This is the moving plate of a spring-applied brake: six 41 N springs on a 62.5 mm circle, from 0°, push it 0.2 mm onto a friction ring of 56 x 48 mm, and a magnet with ring poles of 20 to 36 mm and 56 to 69 mm diameter pulls it back. It slides on three 5.2 mm posts on a 62 mm circle at 30°, 150° and 270°, which take its 2.6 Nm. A 19 mm shaft turns through it, two 1 mm leads pass at 330° and 30.5 and 32.5 mm radius, the housing's bore is 70.5 mm, and 50,000 are made a year.

The plate closes the magnet's circuit, so it is soft, low-carbon S235 and covers both poles: 69 mm outside, 20 mm inside. Its thickness follows from the flux. Beyond the inner pole this must cross π x 36 x 3.8 = 430 mm² of steel, against 704 mm² of pole face, so 1 T in the gap becomes 1.6 T in the plate. Much thinner steel would saturate.

The posts run in notches 5.4 mm wide, with 0.1 mm of play a side. Closed holes would leave a web of only 0.8 mm at the rim, which can't be punched in 3.8 mm plate, so the notches are open. A fourth, 5 mm wide, lets the leads through. Each post takes 2.6 Nm / 31 mm / 3 = 28 N, which is little.

The plate is blanked, then ground on both faces, because a bowed plate would use up part of a 0.2 mm gap. Zinc keeps rust away.

The part in FreeCAD (millimetres):

```python
"""Armature."""

import FreeCAD as App
import Part
from FreeCAD import Vector

BRAKE_D = 69
BRAKE_BORE = 20
BRAKE_CIRCLE = 62
BRAKE_SCREW_ANGLE = 30
BRAKE_SLOT_ANGLE = 330
BRAKE_SLOT_W = 5
ARMATURE_T = 3.8
SPACER_D = 5.2
NOTCH_AT = 32


def rim_notch(angle, width=BRAKE_SLOT_W, at=NOTCH_AT):
    """Round-ended, and open to the rim."""
    r = width / 2
    end = Part.Arc(Vector(at, r, 0), Vector(at - r, 0, 0), Vector(at, -r, 0)).toShape()
    sides = Part.makePolygon([
        Vector(at, -r, 0),
        Vector(at + 8, -r, 0),
        Vector(at + 8, r, 0),
        Vector(at, r, 0),
    ])
    notch = Part.Face(Part.Wire([end] + sides.Edges)).extrude(Vector(0, 0, ARMATURE_T))
    return notch.rotated(Vector(0, 0, 0), Vector(0, 0, 1), angle)


def brake_plate(bore, notch):
    """A disc with three open notches on the screw circle, and one for the coil's leads."""
    disc = Part.makeCylinder(BRAKE_D / 2, ARMATURE_T)
    # the rim's seam falls in a notch
    disc.rotate(Vector(0, 0, 0), Vector(0, 0, 1), BRAKE_SCREW_ANGLE)
    plate = disc.cut(Part.makeCylinder(bore / 2, ARMATURE_T))
    for i in range(3):
        plate = plate.cut(rim_notch(BRAKE_SCREW_ANGLE + i * 120, notch, BRAKE_CIRCLE / 2))
    return plate.cut(rim_notch(BRAKE_SLOT_ANGLE))


armature = brake_plate(BRAKE_BORE, SPACER_D + 0.2).removeSplitter()

result = armature
Part.show(result)
```
